This fork reaches round a film camera from behind and holds it at both ends of its tilt axis, while the whole turns about the roll axis. Datum is the point where the two axes cross. The roll drive's hub, 52 × 36 mm, has its flat 135 mm behind it, with four M3 threads 40 mm apart across and 20 mm in height; in its middle, screw heads stand out within a 20 mm circle. The tilt axis ends in two flat tongues of 32.5 × 8.5 mm, 14 mm long, which point backward from 31 mm behind the axis. Their centres lie 134 mm to one side and 147 to the other, and each has two M3 threads, 20 mm apart. The camera tilts from 45 degrees up to 135 down. Its body sweeps a radius of 113 mm about the tilt axis, and the knob under it 115; for balance it can be slid up to 25 mm fore and aft. Its lens reaches 104 mm ahead of the axis and, at its focus ring, 74 mm below it. Each end carries 27 N. Thin leads run from the middle of the roll hub to the tilt drive, whose tongue, the one at 134 mm, has a slot of 9 × 5.2 mm along it to let them through; they should be protected. Build 300 a year.

Leads want a hollow path and the camera wants a stiff one, so the fork is a single box tube of 12 × 36 mm with 1.5 mm walls. It is 6061, bent in the softer T4 state, aged to T6, then drilled in a jig.

The tube stands on edge. Each end's 27 N, 129 mm ahead of the back's centre line, twists the back by 3.5 N m, and the closed section lets the camera sag only about 0.2 mm.

The bends have a radius of 36 mm, three times the depth in that plane. The sides lean in by 26 degrees, so each has one bend of 26 degrees and one of 64, and none of 90. The back's front face lies 123 mm behind the tilt axis and clears the camera's body by 10 and its knob by 8. A body this long may be slid back by 12 mm at most; further back it strikes the fork as it tilts, so the handbook must give that limit. At 135 degrees down the lens passes only 2 mm under the back, and its focus ring only 1 mm with the camera slid fully forward, so a thicker lens needs an earlier tilt stop.

The hub's screws sit inside the tube, on its rear wall. Holes of 6.5 mm in the front wall let them and the key in, and a 21 mm opening clears the heads in the middle.

The model, in CadQuery:

```python
"""Yoke. A bent box tube, about the plane of the roll and tilt axes. The roll axis is y, which points backward; the tilt axis crosses it at y = -78."""

import math
import cadquery as cq

CLEAR = {2: 2.4, 2.5: 2.9, 3: 3.4, 4: 4.5, 5: 5.5, 6: 6.6}  # clearance holes of the screws
DRIVE_BELL = 29
DRIVE_CAP = 12
TILT_Y = -78
YOKE_Y, YOKE, YOKE_BEND_R, YOKE_SPLAY, YOKE_NECK, YOKE_TONGUE, YOKE_SCREW_Z = 51, (12, 36, 1.5), 36, 26, 31, 14, 10
ROLL_HUB_SCREW_X = 20
POSTS_X = (83, -103)
POST_TO_DRIVE = 16
IDLER_L = 22
YOKE_ENDS_X = (POSTS_X[0] + POST_TO_DRIVE + DRIVE_BELL + DRIVE_CAP / 2, POSTS_X[1] - POST_TO_DRIVE - IDLER_L - DRIVE_CAP / 2)
YOKE_START = TILT_Y + YOKE_NECK
YOKE_KNEE = YOKE_START + YOKE_TONGUE + 11
YOKE_SWEEP = (YOKE_Y - YOKE_KNEE) * math.tan(math.radians(YOKE_SPLAY))
YOKE_PATH = [(YOKE_ENDS_X[0], YOKE_START), (YOKE_ENDS_X[0], YOKE_KNEE), (YOKE_ENDS_X[0] - YOKE_SWEEP, YOKE_Y),
             (YOKE_ENDS_X[1] + YOKE_SWEEP, YOKE_Y), (YOKE_ENDS_X[1], YOKE_KNEE), (YOKE_ENDS_X[1], YOKE_START)]

ROLL_HUB_SCREWS = [(x, z) for x in (ROLL_HUB_SCREW_X, -ROLL_HUB_SCREW_X) for z in (YOKE_SCREW_Z, -YOKE_SCREW_Z)]

deep, high, wall = YOKE
path = cq.Wire.makePolygon([cq.Vector(x, y, 0) for x, y in YOKE_PATH]).fillet(YOKE_BEND_R)
start = cq.Plane(origin=(*YOKE_PATH[0], 0), xDir=(1, 0, 0), normal=(0, 1, 0))


def bar(width, height, r):
    """A solid bar with rounded corners, along the path."""
    profile = cq.Sketch().rect(width, height).vertices().fillet(r).reset()
    return cq.Workplane(start).placeSketch(profile).sweep(path)


yoke = bar(deep, high, 2).cut(bar(deep - 2 * wall, high - 2 * wall, 2 - wall))

back = cq.Workplane("XZ", origin=(0, YOKE_Y + deep / 2, 0))
front = cq.Workplane("XZ", origin=(0, YOKE_Y - deep / 2, 0))
yoke = (
    yoke.cut(back.circle(21 / 2).extrude(wall))
    .cut(back.pushPoints(ROLL_HUB_SCREWS).circle(CLEAR[3] / 2).extrude(wall))
    .cut(front.pushPoints(ROLL_HUB_SCREWS).circle(6.5 / 2).extrude(-wall))
)
for x, s in zip(YOKE_ENDS_X, (1, -1)):
    yoke = yoke.cut(
        cq.Workplane("YZ", origin=(x + s * deep / 2, YOKE_START + YOKE_TONGUE / 2, 0))
        .pushPoints([(0, YOKE_SCREW_Z), (0, -YOKE_SCREW_Z)])
        .circle(CLEAR[3] / 2)
        .extrude(-s * wall)
    )

result = yoke
```
